Three AAA cells lie side by side in the back of a toy's remote control, and this door covers them. Under EN IEC 62115 a child must not be able to open it without a tool, and its fasteners must stay with the door. 200,000 are needed a year.

The datum is the centre of the bay, on the flat face that the door lies on.

- The face is 70.6 x 36.6 mm. The bay's opening in it is 48.7 x 32.3 mm.
- The cells end 0.6 mm below the face. Their springs push lengthwise only.
- On the long centre line, 29.8 mm to each side, the shell has a round well, 7.3 mm wide at the mouth, 7.2 mm at the bottom and 1.8 mm deep.
- Under each well is a 4.5 mm pocket, 0.65 mm deep, and then a brass M2 thread whose top is 5.5 mm below the face.
- Nothing should catch on the hand that holds the remote.

The springs push lengthwise and the cells don't touch the door, so it only has to resist prying and drops. A flat ABS plate, 70.2 x 36.2 mm and 1.5 mm thick, is enough. It is injection moulded, and its edge is bevelled by 0.7 mm so that it doesn't catch the palm.

Two round bosses, 7 mm in diameter, reach 1.8 mm down into the shell's wells. They locate the door, so it needs no hooks or tongues, and the mould needs no slides.

Each boss takes an M2 x 8 screw with a waisted shank. The 2.4 mm hole passes the thread, and the floor under the head is 1.3 mm thick. A retaining washer on the waist, in the shell's pocket, lets the screw leave its thread but not the door. The head sits 0.5 mm below the shell's face in a 4.8 mm recess. Being 1.6 mm high, it ends 0.4 mm below the door's surface.

The model, in CadQuery:

```python
"""Handset door. The bay's centre is at x = 0, y = 58.5; z = 0 is the face that the door lies on, and +z points out of the shell."""

import math
import cadquery as cq

HEAD_BORE = 4.8
SEAT_D = 7
DOOR_T, DOOR_WELL, DOOR_HEAD = 1.5, 1.8, -0.5
DOOR_CLEAR_D = 2.4


def tan(degrees):
    return math.tan(math.radians(degrees))


def level(z, run=0.0):
    """The outline at height z, drawn in by run and by the draft's slope."""
    inset = run + z * tan(3)
    return (
        cq.Sketch()
        .rect(70.2 - 2 * inset, 36.2 - 2 * inset)
        .vertices()
        .fillet(2.8 - inset)
        .moved(cq.Location(cq.Vector(0, 0, z)))
    )


def turned(profile):
    """The profile (radius, height) turned about the z axis."""
    return cq.Workplane("XZ").polyline(profile).close().revolve(360, (0, 0, 0), (0, 1, 0))


BAY_Y = 58.5
BAY_SCREWS = ((-29.8, BAY_Y), (29.8, BAY_Y))
screws = BAY_SCREWS

door = (
    cq.Workplane("XY", origin=(0, BAY_Y, 0))
    .placeSketch(level(0), level(DOOR_T - 0.7), level(DOOR_T, run=0.7))
    .loft(ruled=True)
)

seat = turned([(0, 0.5), (SEAT_D / 2, 0.5), (SEAT_D / 2 - 0.1, 0.4 - DOOR_WELL), (SEAT_D / 2 - 0.4, -DOOR_WELL), (0, -DOOR_WELL)])
bore = turned([(0, -5), (DOOR_CLEAR_D / 2, -5), (DOOR_CLEAR_D / 2, DOOR_HEAD), (HEAD_BORE / 2, DOOR_HEAD), (HEAD_BORE / 2 + 0.1, 3), (0, 3)])

for x, y in screws:
    door = door.union(seat.translate((x, y, 0))).cut(bore.translate((x, y, 0)))

result = door
```
